- One of the small wheels that carry a tracked vehicle on its rubber belt.
- Datum: the axle's line, at the belt's middle.
- Belt: its inner face runs 48 mm from the axis. Drive lugs 20 wide and 16 high stand inward from its middle and must pass freely.
- A rubber tread 6 mm thick will be bonded on wherever the wheel meets the belt.
- Bearings: two 6204 (20 × 47 × 14), held 32 mm apart by a collar on the axle.
- Side plates: inner faces at ±32, with a 2 mm shim inside each.
- Load: up to 1.5 kN on one wheel, at about 240 rpm.
- Mud, grit and water.
- The yearly need is 800.

Plates and shims leave 60 mm of width, which the two bearings and the 32 mm gap fill exactly. The bearings therefore sit flush with the wheel's sides.

The lugs split the wheel into two rims. A groove 24 wide leaves 2 mm on each side of a lug. It is 20 deep from the belt, 4 more than the lug's height, as room for mud. Each rim is 18 wide and 84 across, so the 6 mm tread brings it out to the belt.

Between the bearings the bore narrows to 41, which gives each outer ring a 3 mm shoulder and leaves 7.5 mm of metal under the groove. Each bearing seat lies wholly under a rim, where the wall is thickest.

Every surface is round, so the wheel is turned from 6061 bar. Anodising guards it against grit and wet.

The model, in CadQuery:

```python
"""Road wheel."""

import cadquery as cq

EDGE = 0.5  # lead-in chamfer
TIGHT = 0.02
BEARINGS = {"6201": (12, 32, 10), "6204": (20, 47, 14), "6207": (35, 72, 17), "61816": (80, 100, 10), "61916": (80, 110, 16)}  # ISO 15
GROOVE, GROOVE_DEPTH = 24, 20  # in the wheels, for the lugs
ROAD_R = 48
TYRE = 6
WHEEL_WIDTH = 60

_, WHEEL_BORE, WHEEL_BEARING = BEARINGS["6204"]
WHEEL_SEAT = WHEEL_BORE - TIGHT

groove = (
    cq.Workplane("XY")
    .circle(ROAD_R)
    .circle(ROAD_R - GROOVE_DEPTH)
    .extrude(GROOVE / 2, both=True)
)

wheel = (
    cq.Workplane("XY")
    .cylinder(WHEEL_WIDTH, ROAD_R - TYRE)
    .cut(groove)
    # a bearing seat at each end of the bore
    .faces(">Z").workplane(origin=(0, 0, 0)).cboreHole(41, WHEEL_SEAT, WHEEL_BEARING)
    .faces("<Z").workplane(origin=(0, 0, 0)).hole(WHEEL_SEAT, WHEEL_BEARING)
    # the ends of the wheel, then the shoulders between the bearings
    .edges("<Z or >Z").chamfer(EDGE)
    .edges("%CIRCLE").edges(cq.selectors.RadiusNthSelector(0)).chamfer(EDGE)
)

result = wheel
```
